This enclosure, one of 30 a year, hangs on a moving beam and keeps grinding dust off optics that receive a 150 mm tall sheet of light; complete, it weighs 5 kg. From the middle of the light's entry, with x into the head, y across the sheet and z up, it meets hangers at x = 0 and 280 (M5 at y = ±10, z = 112.5), a window frame at x = 0 (M3 at y = ±10, z = ±70), an optical plate with its back at y = -18 (M4 at x, z = 75, -76; 75, 96; 251, -70; 251, 60), and sockets M10 x 0.75 at 0, 23, 77 and M16 x 1.5 at 280, 0, 42. A flat 5 mm cover with a 2 mm seal closes the +y side, the beam's posts, at x = 122 to 182, leave y = ±40 there, and other neighbours leave z = -104.8 to 127.

Thirty boxes a year with bosses inside suit a sand casting in A356, faced on all six sides.

- **Depth:** the body runs from y = -39.5 to 31.5, so seal and cover end at 38.5, inside the limit. The heads of the M4 button screws stand 2.2 mm higher, at 40.7, but at x = 8 and 272 they are clear of the posts.
- **Walls:** 6 mm at the open rim. A draft of 1.5° thickens them to 7.7 mm at the floor, and leaves 6.2 to 7.1 mm for the hangers' and sockets' threads.
- **Bosses:** four, 15.5 mm high and tapered from 14 to 13 mm, bring the optical plate to y = -18. Only their tops need facing.
- **Cover screws:** lobes in the side walls, at z = ±95, give four M4 threads solid metal.
- **Light:** a slit 10 mm wide and 164 mm tall passes the whole sheet and lies behind the window.

CAD program (CadQuery, mm):

```python
"""Receiver housing."""

from math import radians, tan
import cadquery as cq

PITCH = {4: 0.7}
DRILL_POINT = 118

CELL = 40
BEAM_W = 2 * CELL
HEAD_L = 280
HEAD_H = 230
HEAD_T = 78
SCAN_UP = 103
HEAD_TOP, HEAD_FACE = HEAD_H - SCAN_UP, 0.5 - BEAM_W / 2
COVER_T = 5
GASKET_GAP = 2
RIM = HEAD_FACE + HEAD_T - COVER_T - GASKET_GAP
WALL, CAST_DRAFT, LOBE, CAST_R = 6, 1.5, 8, 4
COVER_SCREWS = [(u, z) for u in (LOBE, HEAD_L - LOBE) for z in (LOBE - SCAN_UP, 95)]
SLIT_W, SLIT_L = 10, 164
HOOD_SCREWS = (10, 70)
HANGER_SCREW = (10, 14.5)
TRUNK_AT = (23, 77)
SOCKET_Z = 42
LIGHT_H = 12
BENCH_T = 6
BOSS_D, BOSSES = 14, [(75, -76), (75, 96), (251, -70), (251, 60)]

FLOOR, BENCH_LOW = HEAD_FACE + WALL, -LIGHT_H - BENCH_T
HEAD_MID = (HEAD_L / 2, HEAD_H / 2 - SCAN_UP)


def head_room():
    """The opening in the rim, with a lobe at each cover screw."""
    return (
        cq.Sketch()
        .push([HEAD_MID])
        .rect(HEAD_L - 2 * WALL, HEAD_H - 2 * WALL)
        .reset()
        .push([(u - LOBE if u < HEAD_MID[0] else u + LOBE, z) for u, z in COVER_SCREWS])
        .rect(4 * LOBE, 2 * LOBE, mode="s")
        .reset()
        .vertices()
        .fillet(CAST_R)
        .reset()
    )


def head_core():
    """What the sand leaves hollow: drafted from the rim, less the bench's bosses."""
    core = (
        cq.Workplane("XZ", origin=(0, RIM, 0))
        .placeSketch(head_room())
        .extrude(RIM - FLOOR, taper=CAST_DRAFT)
        .faces("<Y")
        .edges()
        .fillet(2)
    )
    boss_h = BENCH_LOW - FLOOR
    for u, z in BOSSES:
        boss = cq.Solid.makeCone(
            BOSS_D / 2, BOSS_D / 2 - boss_h * tan(radians(2)), boss_h,
            cq.Vector(u, FLOOR, z), cq.Vector(0, 1, 0),
        )
        core = core.cut(cq.Workplane(obj=boss))
    return (
        core.edges()
        .filter(lambda e: e.geomType() == "CIRCLE" and abs(e.radius() - BOSS_D / 2) < 0.01)
        .fillet(3)
    )


def tapped(size, depth):
    """A blind tapped hole down from the origin along -Y, with its drill point."""
    core = round(size - PITCH[size] + 0.01, 1)
    drilled = depth + 3 * PITCH[size]
    tip = core / 2 / tan(radians(DRILL_POINT / 2))
    return (
        cq.Workplane("XY")
        .polyline([
            (0, 0), (size / 2, 0), (size / 2, -depth),
            (core / 2, -depth), (core / 2, -drilled), (0, -drilled - tip),
        ])
        .close()
        .revolve(360, (0, 0, 0), (0, 1, 0))
    )


wall = WALL + 2
hangers = [(s * HANGER_SCREW[0], HEAD_TOP - HANGER_SCREW[1]) for s in (-1, 1)]
left = cq.Workplane("YZ")
right = cq.Workplane("YZ", origin=(HEAD_L, 0, 0))

part = (
    cq.Workplane("XY")
    .box(HEAD_L, RIM - HEAD_FACE, HEAD_H, centered=False)
    .translate((0, HEAD_FACE, -SCAN_UP))
    .cut(head_core())
    .cut(left.slot2D(SLIT_L, SLIT_W, 90).extrude(wall))
)

# cover and bench screws
for u, z in COVER_SCREWS:
    part = part.cut(tapped(4, 10).translate((u, RIM, z)))
for u, z in BOSSES:
    part = part.cut(tapped(4, 11).translate((u, BENCH_LOW, z)))

# hood screws, hangers, trunk and socket through the end walls
part = (
    part
    .cut(left.rarray(2 * HOOD_SCREWS[0], 2 * HOOD_SCREWS[1], 2, 2).circle(3 / 2).extrude(wall))
    .cut(left.pushPoints(hangers).circle(5 / 2).extrude(wall))
    .cut(right.pushPoints(hangers).circle(5 / 2).extrude(-wall))
    .cut(left.pushPoints([TRUNK_AT]).circle(10 / 2).extrude(wall))
    .cut(right.pushPoints([(0, SOCKET_Z)]).circle(16 / 2).extrude(-wall))
)

result = part
```
